This part carries one finger of a hand prosthesis on a nylon shell; 400 a year, all alike. Origin at the knuckle centre, mm: U is the way the finger comes off, V across it toward the back, Y sideways.

The finger's steel track brings:
- two soles, 7.8 wide, facing inward at V ±11.35;
- four M2 x 8 countersunk screws through them, at Y ±2.25, 9 degrees off V toward U, aimed at the centre;
- a cross key 2.9 thick at V 0, with feet at Y ±5.8 to ±7.6 standing at U 10.4, and beside them pads 7 high, whose faces at Y ±5.75 bear sideways.

A spring of 8.05 radius turns between Y ±4.7. Its arbor, 7.4 in radius with a 0.5 bevel, ends at Y -5.6, and the arm that holds it at Y 5.7. The finger sweeps all beyond radius 12.75, from 99 degrees palmward of U to 57 backward. When straight it must stop at U 6.9, V 10.2 to 12.

The shell lies behind, square to a line 14 degrees backward of U. Keep within 16 mm width.

Loads: 28.6 N m bending, 18 N m sideways, 1,330 N pull. Sweat; every gram counts.

Four of these sit in every hand, so mass decides: 7075-T6, milled from bar and anodised against the steel track. Milling also gives the seat its accuracy, since lands and kerbs are cut from one zero.

Two cheeks, 1.8 mm thick, leave an 11.6 mm window for the spring and, with 0.05 mm of play on each side, the key's pads, with 2 mm radii at its roots, where the sideways moment bends them. Two bars join them behind and carry the lands. Kerbs up to 1.4 mm high stand beside each sole with 0.05 mm of play, and the key's feet drop into 3 mm forks. The screws mainly keep the track on.

The back is flat, 21 mm high, 8.6 mm behind the centre, and can be bedded in epoxy. Two M3 threads sit 7.7 mm either side of its middle. In bending the far bolt works on 17.2 mm, to the edge of the flat back: roughly 28.6 / 0.0172 = 1.7 kN, or 330 MPa in the bolt. An 11 mm hole in each cheek saves mass.

The model, in CadQuery:

```python
"""Bracket. Two cheeks with forks, and two bars with lands, kerbs and stops."""

import math
import cadquery as cq

LEAD_IN = 0.3
SCREW_ANGLES, SCREW_Y = (46, -116), 2.25
SCREW_D = 2
SCREW_L = 8
SEAT_WAY, SEAT_PLAY = sum(SCREW_ANGLES) / 2, 0.05
LAND_V, LAND_U, KERB_V = 11.3, (-1, 4.2), 12.7
LAND_RAMP = (4.5, 20)  # length and slope of a land's lead-in
SOLE_Y = 3.9
KEY_V = 1.5
KEY_Y = 7.6
PAD_R = 12.5
FORK_U = 12
KEY_SEAT_U = 10.4  # the key's ends are ground underneath, and stand on the forks' floors
WINDOW_Y, WINDOW_V = 5.8, 8.5
STOP_U, STOP_V = 6.9, (10.2, 12)  # shoulders that the straight finger stands on
BRACKET_WAY, BRACKET_BACK, BRACKET_HALF, BRACKET_CORNER = 14, 8.6, 10.5, 1  # heading from U by which it leaves its pocket; its back, and half its height
SHOULDERS = (-3.7, 2.4)  # along that heading, where the palm's and the back's kerbs rise from it
CHEEK_HOLE_R, CHEEK_ROOT_R = 5.5, 2
MOUTH_Y = 4.6  # the bars are cut back between the cheeks; the round corners lead the soles in
BAR_GAP = 4.4
BAR_GAP_Y = 5.5
BAR_GAP_R = 2.2
BOLT_D = 3
BOLT_PITCH = 0.5
BOLT_OFFSET = 7.7
BOLT_TAPPED = 4
BOLT_DRILLED = 5


def polar(r, angle, start=(0, 0)):
    return start[0] + r * math.cos(math.radians(angle)), start[1] + r * math.sin(math.radians(angle))


def block(x0, x1, z0, z1):
    return [(x0, z0), (x1, z0), (x1, z1), (x0, z1)]


def side_plane(y):
    return cq.Workplane("XZ", origin=(0, y, 0))


def across(points, y):
    """Extrudes a side view to y on both sides of the middle plane."""
    return side_plane(y).polyline(points).close().extrude(2 * y)


def disc(r, y):
    return side_plane(y).circle(r).extrude(2 * y)


def in_pocket(body):
    """Turns a body to the heading by which the bracket leaves its pocket."""
    return body.rotate((0, 0, 0), (0, 1, 0), -BRACKET_WAY)


def bracket_back():
    """What lies in the shell's pocket."""
    back = across(block(-BRACKET_BACK, BRACKET_HALF, -BRACKET_HALF, BRACKET_HALF), KEY_Y)
    return in_pocket(back.edges("|Y").edges("<X").fillet(BRACKET_CORNER))


def bracket_cheeks():
    """The cheeks' full width: round in front, with a kerb on each side of what lies in the pocket."""
    body = disc(PAD_R, KEY_Y).intersect(across(block(-20, FORK_U, -20, 20), KEY_Y))
    body = body.union(
        across([(LAND_U[0], 0), (STOP_U, 0), (STOP_U, STOP_V[1]), (LAND_U[1], KERB_V), (LAND_U[0], KERB_V)], KEY_Y)
    )
    for x, side in zip(SHOULDERS, (-1, 1)):
        body = body.cut(in_pocket(across(block(-20, x, 0, 20 * side), KEY_Y + 1)))
    return body.union(bracket_back().intersect(across(block(-20, LAND_U[1], -20, 20), KEY_Y)))


def land_line(side):
    """Side view of a land, from behind its shoulder out over its lead-in."""
    edge = (LAND_U[1] - LEAD_IN, side * LAND_V)
    return [(LAND_U[0], side * LAND_V), edge, polar(LAND_RAMP[0], -side * LAND_RAMP[1], edge)]


def channel_view(side):
    line = land_line(side)
    return [*line, (line[-1][0], 20 * side), (line[0][0], 20 * side)]


def bracket_window():
    """The room for the knuckle spring."""
    return (
        side_plane(WINDOW_Y)
        .moveTo(0, -WINDOW_V)
        .lineTo(20, -WINDOW_V)
        .lineTo(20, WINDOW_V)
        .lineTo(0, WINDOW_V)
        .threePointArc((-WINDOW_V, 0), (0, -WINDOW_V))
        .close()
        .extrude(2 * WINDOW_Y)
        .faces("|Y")
        .edges()
        .fillet(CHEEK_ROOT_R)
    )


def screw_holes(angle):
    """The pair of screw holes at that angle."""
    way = angle - SEAT_WAY
    r = LAND_V / math.sin(math.radians(SCREW_ANGLES[0] - SEAT_WAY))
    return (
        cq.Workplane("XY", origin=(0, 0, r - SCREW_L / 2))
        .pushPoints([(0, -SCREW_Y), (0, SCREW_Y)])
        .circle(SCREW_D / 2)
        .extrude(SCREW_L)
        .rotate((0, 0, 0), (0, 1, 0), 90 - way)
    )


def bolt_hole(side):
    """A tapped hole in the bracket's back, with its drill's tip."""
    profile = [
        (0, 0),
        (0, BOLT_D / 2),
        (BOLT_TAPPED, BOLT_D / 2),
        (BOLT_TAPPED, drill_r),
        (BOLT_DRILLED, drill_r),
        (BOLT_DRILLED + 0.6 * drill_r, 0),
    ]
    return in_pocket(
        cq.Workplane("XZ", origin=(-BRACKET_BACK, 0, side * BOLT_OFFSET))
        .polyline(profile)
        .close()
        .revolve(360, (0, 0), (1, 0))
    )


def flare(half):
    return [(FORK_U - LEAD_IN, -half), (FORK_U, -half - LEAD_IN), (FORK_U, half + LEAD_IN), (FORK_U - LEAD_IN, half)]


drill_r, front = (BOLT_D - BOLT_PITCH) / 2, LAND_U[1]
bracket = bracket_cheeks().cut(disc(CHEEK_HOLE_R, KEY_Y))

# Window, which opens through the back between the bars
bracket = bracket.cut(bracket_window())
gap = (
    cq.Workplane("YZ", origin=(-BRACKET_BACK, 0, 0))
    .rect(2 * BAR_GAP_Y, 2 * BAR_GAP)
    .extrude(BRACKET_BACK)
    .edges("|X")
    .fillet(BAR_GAP_R)
)
bracket = bracket.cut(in_pocket(gap))

# Channels between the kerbs, and their mouths
for side in (-1, 1):
    bracket = bracket.cut(across(channel_view(side), SOLE_Y + SEAT_PLAY))
mouth = (
    cq.Workplane("XY")
    .box(2 * FORK_U, 2 * MOUTH_Y, 2 * KERB_V)
    .edges("|Z")
    .fillet(CHEEK_ROOT_R)
    .translate((front + FORK_U, 0, 0))
)
bracket = bracket.cut(mouth)

# Stops, and the forks with their lead-ins
bracket = (
    bracket.cut(across(block(STOP_U, 20, STOP_V[0] - LEAD_IN, 20), KEY_Y))
    .cut(across(block(KEY_SEAT_U, 20, -KEY_V, KEY_V), KEY_Y))
    .cut(across(flare(KEY_V), KEY_Y))
    .cut(cq.Workplane("XY", origin=(0, 0, -WINDOW_V)).polyline(flare(WINDOW_Y)).close().extrude(2 * WINDOW_V))
)

for angle in SCREW_ANGLES:
    bracket = bracket.cut(screw_holes(angle))
for side in (-1, 1):
    bracket = bracket.cut(bolt_hole(side))

result = bracket
```
